- What it does: gives a driven wheel of a robot vacuum its grip on tiles, wood, short rugs and the edges of 8 mm door strips.
- Datum: the wheel's axis and mid-plane. The axle runs 32.5 mm above the floor.
- Hub: rim 50 mm in diameter and 16 mm wide, with six keys across its full width, 60° apart, each 2 mm wide and 1 mm high.
- A mudguard curves round the front of the wheel at 33.6 mm radius. Walls stand 9.5 mm to each side of the mid-plane.
- Load 16 N; peak driving torque 0.6 N m, both ways.
- Dust, hair and some water from wiping. It must leave no marks.
- It is fitted by hand, without adhesive.
- Two per robot: 200,000 a year.

Grip on a strip's edge decides the material, so I take natural rubber, pressed and cured in a two-part mould.

The axle height fixes the outside at 65 mm as moulded. The bore is 49 mm, so the tyre stretches by 2 % over the 50 mm rim and stays on by itself. Rubber keeps its volume, so on the rim the outside grows to about 65.8 mm. That leaves 0.7 mm to the mudguard, and the wheel still runs clear. The axle stands up to 0.4 mm higher, less what the load flattens. Stretch alone might creep under torque. Six slots therefore take the hub's keys, and each key carries 0.6 N m / 25.5 mm / 6 = 3.9 N.

The tread has 24 grooves on each side, 2 mm wide and 1.3 mm deep, set half a pitch apart, so an edge always finds a block to push against. Every groove runs from the mid-plane out to its own side. With the mould parted at the mid-plane, each half pulls straight off. Over a key slot, 5.2 mm of rubber remains even under a groove.

CAD program (CadQuery, mm):

```python
"""Tyre."""

import cadquery as cq

LEFT, RIGHT = -1, 1
SIDES = LEFT, RIGHT
WHEEL_D = 65
WHEEL_W = 16
RIM_D = 50
TREADS = 24

r, half = WHEEL_D / 2, WHEEL_W / 2
tyre = (
    cq.Workplane("XZ")
    .polyline([
        (RIM_D / 2 - 0.5, -half),
        (r - 1, -half),
        (r, 1 - half),
        (r, half - 1),
        (r - 1, half),
        (RIM_D / 2 - 0.5, half),
    ])
    .close()
    .revolve(360, (0, 0), (0, 1))
)
for s in SIDES:
    grooves = (
        cq.Workplane("XY")
        .polarArray(r - 0.15, (0.5 + s / 4) * 360 / TREADS, 360, TREADS)
        .rect(2.3, 2)
        .extrude(s * half)
    )
    tyre = tyre.cut(grooves)
notches = (
    cq.Workplane("XY")
    .polarArray(RIM_D / 2, 0, 360, 6)
    .rect(2, 2)
    .extrude(half, both=True)
)
tyre = tyre.cut(notches)

result = tyre
```
